Landing gear, then. The drone has no wheels and stands on two of these, one in front and one behind.

Origin: middle of the part, on its top face; x across, z up.
- Two saddles press on the top at x ±60. Each has a 5 mm dowel, 4 mm proud, 15 mm aft of the centre line.
- Screw sleeves pass in front and behind, 50.4 mm apart. They are cut for a part 20 mm deep.
- The ground is at z -306. Rubber feet with a 50 × 20 mm pocket add 14.5 mm below each end.
- Feet between 700 and 900 mm apart, so it doesn't tip.

A bad landing puts all its load on one of them: 2,200 N up at each foot. Grass, mud, stones. 80 a year.

Sleeves and feet ask for a 50 × 20 mm section, so I choose box tube and settle wall and alloy by the landing. The feet stand at x ±397, 337 mm outside the saddles: 2,200 × 337 = 741 N m. With a 2.5 mm wall that is about 385 MPa in the middle, and 425 at the dowel holes. 6061 would bend for good; aged 7075 bears about 450.

7075 cracks if bent hard, so the tube is bent soft, then solution-treated, quenched and aged to T6. Ageing alone would leave it soft. One radius of 250 mm through 84° a side keeps the walls from buckling and lets the leg spring. A flat of 284 mm seats the saddles, and 58 mm of straight leg takes each foot.

A landing stretches the lower wall, so that stays undrilled. The 5.2 mm dowel holes go through the upper wall only. Paint keeps mud off the metal.

CAD program (FreeCAD, mm):

```python
"""Bow."""

import math

import FreeCAD as App
import Part
from FreeCAD import Vector

BOW_FLAT, BOW_R, BOW_BEND, BOW_LEG = 142, 250, 84, 58
BOW_T, BOW_W, BOW_WALL, BOW_CORNER = 20, 50, 2.5, 5
LEG_POST_X = 60
SADDLE_DOWEL_Y = 15
DOWEL_PASS = 5.2


def rounded_rectangle(w, h, r):
    """Face across the start of the bow, centred on its thickness."""
    arcs = []
    for sy, sz, start in ((1, 1, 0), (-1, 1, 90), (-1, -1, 180), (1, -1, 270)):
        centre = Vector(0, sy * (w / 2 - r), sz * (h / 2 - r) - BOW_T / 2)
        angles = [math.radians(start + a) for a in (0, 45, 90)]
        arcs.append(Part.Arc(*[centre + Vector(0, r * math.cos(a), r * math.sin(a)) for a in angles]))
    edges = []
    for arc, following in zip(arcs, arcs[1:] + arcs[:1]):
        edges.append(arc.toShape())
        edges.append(Part.LineSegment(arc.EndPoint, following.StartPoint).toShape())
    return Part.Face(Part.Wire(edges))


def bore(d, depth, *places):
    """Holes that start at each place and run against its z."""
    return [Part.makeCylinder(d / 2, depth, Vector(x, y, z - depth)) for x, y, z in places]


outer = rounded_rectangle(BOW_W, BOW_T, BOW_CORNER)
inner = rounded_rectangle(BOW_W - 2 * BOW_WALL, BOW_T - 2 * BOW_WALL, BOW_CORNER - BOW_WALL)
section = outer.cut(inner).Faces[0]

flat = section.extrude(Vector(BOW_FLAT, 0, 0))

bend_centre = Vector(BOW_FLAT, 0, -BOW_T / 2 - BOW_R)
bend_start = section.translated(Vector(BOW_FLAT, 0, 0))
bend = bend_start.revolve(bend_centre, Vector(0, 1, 0), BOW_BEND)

bend_end = bend_start.rotated(bend_centre, Vector(0, 1, 0), BOW_BEND)
angle = math.radians(BOW_BEND)
leg = bend_end.extrude(Vector(math.cos(angle), 0, -math.sin(angle)) * BOW_LEG)

half = flat.multiFuse([bend, leg]).removeSplitter()
bow = half.fuse(half.mirror(Vector(0, 0, 0), Vector(1, 0, 0))).removeSplitter()
bow = bow.cut(bore(DOWEL_PASS, BOW_T / 2, *((s * LEG_POST_X, SADDLE_DOWEL_Y, 0) for s in (-1, 1))))

result = bow
Part.show(result)
```
